- Holds a drone motor's rotor on. It clamps the bearing inner rings and propeller hub onto the shaft, and passes thrust to the rear bearing.
- Datum: the rear bearing's lower face, 9.5 mm above the arm.
- Shaft: an M12 x 1 internal thread that starts 0.5 mm above the datum and runs 20 mm up.
- Bearing: inner ring 15 to 20.4 mm across; the outer ring, from 21 mm, stands still.
- Access from below, through a 32.5 mm opening. Nothing may touch the arm.
- Tightened to 18 N m, for 7.5 kN. Thrust adds up to 280 N.
- Turns at 3,000 rpm in either direction and must not work loose.
- Dealers undo it to service the motor.
- Wet surroundings, down to -20 °C. 1,500 a year.

Because the motor runs both ways, no hand of thread is safe by itself. The retainer relies on clamping force and thread locker, which a key can still break.

It is turned from stainless 303, which cuts and broaches cleanly and needs no plating. The head is 19.5 mm across, so it presses on the inner ring alone. At 6 mm it is thick enough to stay flat, and it still ends 3.5 mm short of the arm.

The shank is 15 mm long and engages about 12 mm of thread, one diameter. A 10.4 mm neck under the head clears the start of the shaft's thread.

A hexagon for a 6 mm key runs right through. A 7.2 mm relief in the tip shortens the broaching to 18 mm. The most heavily stressed section is the neck round the hexagon: 53 mm², so 7.5 kN makes 142 MPa.

The part in CadQuery (millimetres):

```python
"""Retainer."""

import math

import cadquery as cq

SPACER_D = 19.5
RETAINER_THREAD = 12
RETAINER_L = 15
RETAINER_HEAD, RETAINER_NECK_D, RETAINER_NECK_L, RETAINER_HEX = 6, 10.4, 2, 6.1  # for a 6 mm key
BROACH_RELIEF_D, BROACH_RELIEF_L = 7.2, 3  # in the retainer's tip
LEAD_IN = 0.5
FINE_EDGE = 0.2

head, thread, neck = SPACER_D / 2, RETAINER_THREAD / 2, RETAINER_NECK_D / 2

retainer = (
    cq.Workplane("XZ")
    .polyline([
        (0, -RETAINER_HEAD),
        (head - LEAD_IN, -RETAINER_HEAD), (head, -RETAINER_HEAD + LEAD_IN),
        (head, -FINE_EDGE), (head - FINE_EDGE, 0),
        (neck, 0), (neck, RETAINER_NECK_L), (thread, RETAINER_NECK_L),
        (thread, RETAINER_L - (thread - neck)), (neck, RETAINER_L),
        (0, RETAINER_L),
    ])
    .close()
    .revolve(360, (0, 0), (0, 1))
)

hexagon = (
    cq.Workplane("XY", origin=(0, 0, -RETAINER_HEAD))
    .polygon(6, RETAINER_HEX / math.cos(math.pi / 6))
    .extrude(RETAINER_HEAD + RETAINER_L)
)
relief = (
    cq.Workplane("XY", origin=(0, 0, RETAINER_L))
    .circle(BROACH_RELIEF_D / 2)
    .extrude(-BROACH_RELIEF_L)
)

result = retainer.cut(hexagon).cut(relief)
```
